- Blows cooling air over a motor: draws it in through a grille behind, and throws it outwards into a cowl that turns it forward.
- Turns at up to 3,000 rpm in either direction, and starts abruptly.
- Datum: the shaft's shoulder, z positive towards the grille.
- Shaft: 25 in diameter, shoulder 30. A circlip sits at z 26.1.
- Key: 8 wide, standing 3 above the shaft, from z 3 to 23.
- Cowl: inside radius 87 at its narrowest; grille at z 59, open out to radius 76.
- Temperature: -20 to 70 °C. The fan must not loosen.
- Yearly number: 30,000.

Running both ways rules out curved blades, so seven straight ones stand radially on a 3 mm disc of 156 mm diameter, on the grille side. Even the cowl's narrowest part would clear that by 9 mm. The blades are 3 mm thick at the disc, thin to 2 mm at their back edges for draft, and reach 39 mm back, 20 mm short of the grille. Near the hub they are cut down to 22 mm to leave the air a way in.

Polypropylene is light and tough, but for -20 °C it must be the impact copolymer: the plain homopolymer turns brittle at about 0 °C. At 3,000 rpm the rim runs at 24.5 m/s, and the stress is about 900 x 24.5² = 0.5 MPa. But it grows more than steel, so the bore is reamed to 24.7 mm. Of the 0.3 mm of interference about 0.15 is left at 70 °C, and the key takes the jerk of starting.

The hub is 26 mm long, filling the space to the circlip. Its wall is about 3.5 mm, and it swells over the keyway to keep near that thickness; draft leaves 2.9 mm there at the circlip end.

The part in build123d (millimetres):

```python
"""Fan."""

from build123d import *

KEY_W = 8
HUB_KEYWAY = 3.3
FAN_D = 25
FAN_HUB = 26
FAN_FIT = 0.3
FAN_R, FAN_H, FAN_WALL, BLADES = 78, 39, 3, 7
UP = (Align.CENTER, Align.CENTER, Align.MIN)
CUT = Mode.SUBTRACT


def outline(*corners):
    """A face through corners (u, v) or (u, v, radius)."""
    clockwise = sum(a[0] * b[1] - a[1] * b[0] for a, b in zip(corners, corners[1:] + corners[:1])) < 0
    with BuildSketch() as face:
        Polygon(*[c[:2] for c in (corners[::-1] if clockwise else corners)], align=None)
        for u, v, radius in (c for c in corners if len(c) == 3):
            fillet(face.vertices().sort_by_distance((u, v, 0))[0], radius)
    return face.sketch


def turned(*corners):
    """The outline (r, z) revolved about Z."""
    with BuildPart() as body:
        with BuildSketch(Plane.XZ):
            add(outline(*corners))
        revolve(axis=Axis.Z)
    return body.part


def fan_bore():
    with BuildSketch() as bore:
        Circle((FAN_D - FAN_FIT) / 2 - 0.3)
        with Locations((0, FAN_D / 2)):
            Rectangle(KEY_W, 2 * HUB_KEYWAY)
    return bore.sketch


def fan_moulding():
    hub = FAN_D / 2 + 3.5
    with BuildPart() as fan:
        with BuildSketch():
            with PolarLocations(FAN_R / 2 + 4, BLADES, -90):
                Rectangle(FAN_R - 10, FAN_WALL)
        extrude(amount=FAN_H, taper=0.75)
        add(turned((0, FAN_HUB - 4), (hub + 5, FAN_HUB - 4), (48, FAN_H), (0, FAN_H)), mode=CUT)
        Cone(FAN_R, FAN_R - 0.1, FAN_WALL, align=UP)
        with BuildSketch():
            Circle(hub)
            with Locations((0, FAN_D / 2)):
                RectangleRounded(KEY_W + 7, 2 * HUB_KEYWAY + 7, 3)
        extrude(amount=FAN_HUB, taper=1)
        with BuildSketch(Plane.XY.offset(FAN_HUB / 2)):
            add(fan_bore())
        extrude(amount=FAN_HUB / 2, both=True, taper=-0.6, mode=CUT)
        Cone(FAN_D / 2 + 0.5, FAN_D / 2 - 0.5, 2, align=UP, mode=CUT)
    return fan.part


with BuildPart() as fan:
    add(fan_moulding())
    Hole((FAN_D - FAN_FIT) / 2)

result = fan.part
```
